We need the robot's tail panel, which holds everything a person or the dock touches there.

Heights are from the ground, sideways sizes from the middle. The skin follows an arc of radius 750 at height 68 and leans in by 6° above it. The panel sits on a band at 90, held by four M5 screws from above at ±82 and ±302, 31 mm inside the arc. The band's top is at 90 on the arc and falls by 0.6° toward the robot's middle. A top cover begins at 146, side panels at ±333.

All devices are centred at 118:
- a charging block, 118 × 30, in the middle, fixed elsewhere;
- a service socket and a key switch at ±132;
- a stop button and an isolator at ±235, up to 41 across. The button is 26 high and must not stand out beyond the bumper, which is about 15 mm outside the arc there.

These four have 22 mm keyed barrels for a 3 mm panel.

A stop button on the skin itself would meet an obstacle before the bumper does. I sink it and the isolator into pockets about 50 mm square, with floors 24 mm inside the arc. The button's head then ends 2 mm outside the arc, well behind the bumper. Socket and key switch are low, so they sit directly on the skin.

Pockets and window all face the tail, so the part is moulded in ABS along the robot's length, with 1° on their walls and 0.6° on the flanges. The keyed holes follow the curved skin and would need slides; they are drilled in a jig, as are the four screw holes.

The wall is 3 mm, as the barrels ask. A lower flange reaches 41 mm in and takes the screws; an upper lip stiffens the edge below the cover. The window of 124 × 36 leaves 3 mm round the charging block, which therefore never pushes on the plastic. Gaps to cover and side panels are 0.5.

The part in build123d (millimetres):

```python
"""Rear fascia."""

import functools
import math
from build123d import *

LENGTH = 1150
HEIGHT = 254
SKIN_PLAN = (404, 558, 750, 110)  # 10 or more inside the bumper, from the nose to well round each corner
SKIN_T, SEAM, LEAN = 3, 0.5, 6  # wall, gap between neighbours, inward lean in degrees
SKIN_Z, BAND_TOP = 68, 90
REAR_RIM = 146
FASCIA_HALF, FLANGE_IN, LIP_IN, FLANGE_DRAFT = 333, 41, 26, 0.6
REAR_SWITCH_X, REAR_SWITCH_Z, REAR_SWITCH_IN, REAR_POCKET = 235, 118, 24, (50, 49)
CHARGE_WINDOW, SERVICE_X = (124, 36), 132
BAND_SCREW_X = (82, 302)
BAND_SCREW_IN = 31
CLEAR = {3: 3.4, 4: 4.5, 5: 5.5, 6: 6.6, 8: 9, 10: 11, 12: 13.5}
BOTH = (1, -1)


def tan(degrees):
    return math.tan(math.radians(degrees))


def end_plane(y):
    """Sketches on it are drawn in x and z; it faces -y."""
    return Plane.XZ.offset(-y)


def lean(z):
    """How far the skin has leant in at this height."""
    return (z - SKIN_Z) * tan(LEAN)


BOW_Y = SKIN_PLAN[2] - SKIN_PLAN[1]  # centre of the nose's arc


def nose_y(x, inset):
    return BOW_Y - math.sqrt((SKIN_PLAN[2] - inset) ** 2 - x**2)


def nose_plane(x, inset, z):
    """Touches the nose at x, and faces out."""
    out = Vector(x, nose_y(x, inset) - BOW_Y, 0).normalized()
    return Plane((x, nose_y(x, inset), z), x_dir=(-out.Y, out.X, 0), z_dir=out)


def round_nose(section, half_angle=30):
    """A section of (inset, z) points, swung along the nose."""
    with BuildPart() as swung:
        with BuildSketch(Plane.YZ):
            Polygon(*[(inset - SKIN_PLAN[1], z) for inset, z in section], align=None)
        revolve(axis=Axis((0, BOW_Y, 0), (0, 0, 1)), revolution_arc=2 * half_angle)
    return swung.part.rotate(Axis((0, BOW_Y, 0), (0, 0, 1)), -half_angle)


BAND_SCREWS = [(side * x, nose_y(x, BAND_SCREW_IN)) for side in BOTH for x in BAND_SCREW_X]


def fascia_blank(top, depth):
    """The strip of skin between band and cover as a solid, so deep under its outer face."""
    low, high, back = BAND_TOP + depth, top - depth, 220
    rise = tan(FLANGE_DRAFT)
    return round_nose([(lean(low) + depth, low - (lean(low) + depth) * rise), (lean(high) + depth, high), (back, high + back * rise), (back, low - back * rise)])


def pocket_form(floor, pocket, depth):
    """A switch's pocket: its walls run along y, its floor faces out."""
    with BuildPart() as form:
        with BuildSketch(end_plane(floor.origin.Y + 20)):
            with Locations((floor.origin.X, floor.origin.Z)):
                RectangleRounded(pocket[0] + 2 * depth, pocket[1] + 2 * depth - 1, 5 + depth)
        extrude(amount=70, taper=-1)
        split(bisect_by=floor.offset(-depth), keep=Keep.TOP)
    return form.part


def trimmed_flanges(top):
    """What lies behind the flanges of a fascia."""
    return round_nose([(FLANGE_IN, 0), (FLANGE_IN, BAND_TOP + SKIN_T + 0.2), (230, BAND_TOP + SKIN_T + 0.2), (230, 0)], 31) + round_nose([(LIP_IN, HEIGHT), (LIP_IN, top - SKIN_T - 0.2), (230, top - SKIN_T - 0.2), (230, HEIGHT)], 31)


REAR_FASCIA_TOP = REAR_RIM - SEAM
REAR_SWITCH_PLANES = [nose_plane(side * REAR_SWITCH_X, REAR_SWITCH_IN, REAR_SWITCH_Z) for side in BOTH]
SOCKET_PLANE, RELEASE_PLANE = [Plane(Location(nose_plane(side * SERVICE_X, lean(REAR_SWITCH_Z), REAR_SWITCH_Z)) * Rot(-LEAN, 0, 0)) for side in BOTH]
SWITCH_HOLE = 22.3
KEYWAY = 3.2
KEYWAY_REACH = 24.1
KEYWAY_AT = (0, KEYWAY_REACH - (SWITCH_HOLE + KEYWAY) / 2)


def keyed_hole():
    """A 22 mm panel hole; its keyway keeps a switch from turning"""
    with BuildPart() as hole:
        Cylinder(SWITCH_HOLE / 2, 10)
        with Locations(KEYWAY_AT):
            Cylinder(KEYWAY / 2, 10)
    return hole.part


@functools.cache
def rear_fascia_form(depth=0):
    with BuildPart() as form:
        add(fascia_blank(REAR_FASCIA_TOP, depth))
        for floor in REAR_SWITCH_PLANES:
            add(pocket_form(floor, (REAR_POCKET[0], HEIGHT) if depth else REAR_POCKET, depth), mode=Mode.SUBTRACT)
    return form.part


@functools.cache
def rear_fascia_moulding():
    """Drawn as a nose, facing -y, and turned round only when it is fitted: pockets for stop button and isolator, a window for the charging contacts"""
    with BuildPart() as fascia:
        add(rear_fascia_form())
        add(rear_fascia_form(SKIN_T), mode=Mode.SUBTRACT)
        Box(2 * (FASCIA_HALF - SEAM), 2 * LENGTH, 2 * HEIGHT, mode=Mode.INTERSECT)
        add(trimmed_flanges(REAR_FASCIA_TOP), mode=Mode.SUBTRACT)
        with BuildSketch(end_plane(nose_y(0, 20))):
            with Locations((0, REAR_SWITCH_Z)):
                RectangleRounded(*CHARGE_WINDOW, 5)
        extrude(amount=25, taper=-1, mode=Mode.SUBTRACT)
    return fascia.part


@functools.cache
def make_rear_fascia():
    with BuildPart() as fascia:
        add(rear_fascia_moulding())
        with Locations(*REAR_SWITCH_PLANES, SOCKET_PLANE, RELEASE_PLANE):
            add(keyed_hole(), mode=Mode.SUBTRACT)
        with Locations(*[(x, y, BAND_TOP) for x, y in BAND_SCREWS]):
            Cylinder(CLEAR[5] / 2, 10, mode=Mode.SUBTRACT)
    return fascia.part


result = make_rear_fascia()
```
